In a trainer's leg drive, a countershaft drives the pedal crank by a ribbed belt. Design the pulley on the countershaft.

- Belt: five PJ ribs, pitch 2.34 mm, 40° grooves; its cord runs 1.2 mm outside the pulley's rim. The crank pulley's cord circle is 242.4 mm. Ratio wanted: 5.3 to 5.6.
- Datum: the shaft's shoulder, 15 mm across. From it a 12 mm end runs 14 mm outward. The belt's middle is 7 mm from the datum.
- The shaft carries a 4 × 4 × 10 mm parallel key, centred 5.75 mm from the datum, and a groove for a 12 mm circlip that starts at 11.5 mm.
- A cover lies 19.5 mm from the datum.
- Torque 3.7 Nm peak, both ways, at up to 330 rpm.
- Dry, enclosed space; 200 a year.

The ratio settles the diameter: a 42 mm rim puts the cord at 44.4 mm, and 242.4/44.4 = 5.46.

The pulley is 14 mm wide. The five ribs take 11.7 mm, which leaves a plain edge on each side, and the belt runs centred at 7 mm. That width would cover the circlip's groove, so the outer face is recessed 2.5 mm deep and 22 mm across. The clip sits inside, and pulley and shaft end flush, 5.5 mm from the cover.

Torque passes through the key: 3.7 Nm at 6 mm radius is about 620 N. On the key's 6 mm of straight flank, 1.5 mm high in the hub, that is 69 MPa, reversing. Steel takes this with margin.

At this size a solid blank wastes little. The pulley is turned and grooved from free-cutting bar, the keyway is broached, and the part is zinc plated.

The model, in FreeCAD:

```python
"""Small pulley."""

import math
import FreeCAD as App
import Part
from FreeCAD import Vector

SMALL_PULLEY_D = 42
PULLEY_W = 14
CLIP_SINK = (22, 2.5)
RIBS = 5
RIB_PITCH = 2.34
RIB_ANGLE = 40
GROOVE_DEPTH = 2.1
GROOVE_FLOOR = 0.5
COUNTER_END_D = 12
KEYS = {5: (18, 3, 2.3), 4: (10, 2.5, 1.8), 3: (20, 1.8, 1.4)}  # DIN 6885 A by width: length, depth in the shaft, depth in the hub


def chamfered(section):
    """The corners of a half section (radius, z, chamfer), with its chamfers put in."""
    points = []
    for before, here, after in zip(section[-1:] + section, section, section[1:] + section[:1]):
        c = here[2] if len(here) > 2 else 0
        if c:
            for other in (before, after):
                t = c / math.dist(here[:2], other[:2])
                points.append((here[0] + (other[0] - here[0]) * t, here[1] + (other[1] - here[1]) * t))
        else:
            points.append(here[:2])
    return points


def turned(section):
    """A half section turned about Z."""
    points = [Vector(r, 0, z) for r, z in chamfered(section)]
    face = Part.Face(Part.makePolygon(points + points[:1]))
    return face.revolve(Vector(0, 0, 0), Vector(0, 0, 1), 360)


RIB_AT = [(k - (RIBS - 1) / 2) * RIB_PITCH for k in range(RIBS)]


def groove_half(depth):
    return GROOVE_FLOOR / 2 + (GROOVE_DEPTH - depth) * math.tan(math.radians(RIB_ANGLE / 2))


def ribbed(blank, d):
    """PJ grooves, centred on z = 0."""
    for z in RIB_AT:
        groove = [(d / 2 - depth, z + s * groove_half(depth))
                  for depth, s in ((-0.2, -1), (-0.2, 1), (GROOVE_DEPTH, 1), (GROOVE_DEPTH, -1))]
        blank = blank.cut(turned(groove))
    return blank


def counter_pulley(d):
    """Its outer face, toward +Z, is recessed for the circlip."""
    r, floor = CLIP_SINK[0] / 2, PULLEY_W / 2 - CLIP_SINK[1]
    return [
        (COUNTER_END_D / 2, -PULLEY_W / 2, 0.4),
        (d / 2, -PULLEY_W / 2, 0.4),
        (d / 2, PULLEY_W / 2, 0.4),
        (r, PULLEY_W / 2, 0.4),
        (r, floor),
        (COUNTER_END_D / 2, floor),
    ]


SMALL_PULLEY = counter_pulley(SMALL_PULLEY_D)
blank = ribbed(turned(SMALL_PULLEY), SMALL_PULLEY_D)
bore = COUNTER_END_D
width = 4

keyway = Part.makeBox(bore / 2 + KEYS[width][2], width, 80, Vector(0, -width / 2, -40))

result = blank.cut(keyway)
Part.show(result)
```
